A blender's start key needs a glowing frame that shows the machine's state. Depths are from the base's outer skin, which has a radius of 37.1 mm here; other sizes are from the key's centre.

The frame shows through a 16.7 x 18.2 mm opening, corner 4.1, in a panel 1.4 mm thick, and ends flush with it. The key is 12.5 x 14 mm with corners of 2, and slides 0.6 mm inwards. Its flange, 14.3 x 15.8 mm, must come to rest with its front at depth 1.9.

The LEDs sit on a board at depth 9.6, under a translucent silicone cover whose roof is at depth 4.4. Behind the panel there is room 20 mm wide and 10.5 mm upwards. Fingers press on the key all day, and splashes reach the front. Quantity: one million a year.

The frame has to carry light forward and also stop the key. I mould it in light-spreading polycarbonate, which is tough enough for the flange's knocks.

In front it measures 16.5 x 18 mm, with a 12.9 x 14.4 mm hole that gives the key 0.2 mm a side. That leaves a bright line 1.8 mm wide. This front part is 1.9 mm deep, so its back face is the key's stop and overlaps the flange by 0.7 mm all round.

A wall 1.8 mm thick runs back from there to 0.2 mm from the silicone roof, so that it picks up the LEDs' light close to where it comes through. Its hollow, 15.1 x 16.6 mm, leaves the flange 0.4 mm a side. The wall is 1.1 mm wider than the front part on each side, and this shoulder is bonded to the panel's back. The mould parts at the shoulder, out of sight.

The part in CadQuery (millimetres):

```python
"""Light ring. The origin is on the base's axis, level with the key's centre and 37.1 mm behind the skin; the front faces -Y."""

import cadquery as cq

BASE_H, FOOT_R, TOP_R = 93, 39.2, 35.6
WRAP_Z = 14
RING = (16.5, 18, 4)
START_KEY = (12.5, 14, 2)
START_Z = 60
PANEL_T = 1.4
RING_T = 1.9
PLAY = 0.2
MAT_H = 5.2
KEYBOARD_Y = -27.5


def base_r(z):
    return FOOT_R + (TOP_R - FOOT_R) * (z - WRAP_Z) / (BASE_H - WRAP_Z)


def core(depth, origin):
    """The base's cone, so far under its skin, for a piece whose origin is at that height."""
    return cq.Workplane(
        obj=cq.Solid.makeCone(
            base_r(0) - depth, base_r(BASE_H) - depth, BASE_H, cq.Vector(0, 0, -origin)
        )
    )


def rounded(size, grow):
    """A rounded rectangle, grown on every side."""
    return (
        cq.Sketch()
        .rect(size[0] + 2 * grow, size[1] + 2 * grow)
        .vertices()
        .fillet(size[2] + grow)
    )


def patch(size, grow, outer, inner, origin):
    """A rounded patch of the base's wall between two depths, in front."""
    return (
        cq.Workplane("XZ")
        .placeSketch(rounded(size, grow))
        .extrude(2 * FOOT_R)
        .intersect(core(outer, origin))
        .cut(core(inner, origin))
    )


led_plane = cq.Workplane("XZ").workplane(offset=MAT_H + PLAY - KEYBOARD_Y)

# wall that leads the light from the LEDs
ring = (
    led_plane.placeSketch(rounded(RING, 1.1))
    .extrude(10, taper=-1)
    .intersect(core(PANEL_T + 0.05, START_Z))
    .union(patch(RING, 0, 0, RING_T, START_Z))
)

light_path = (
    led_plane.placeSketch(rounded(START_KEY, 1.3))
    .extrude(10, taper=1)
    .intersect(core(RING_T, START_Z))
)
ring = ring.cut(light_path).cut(patch(START_KEY, PLAY, -1, 3, START_Z))

result = ring
```
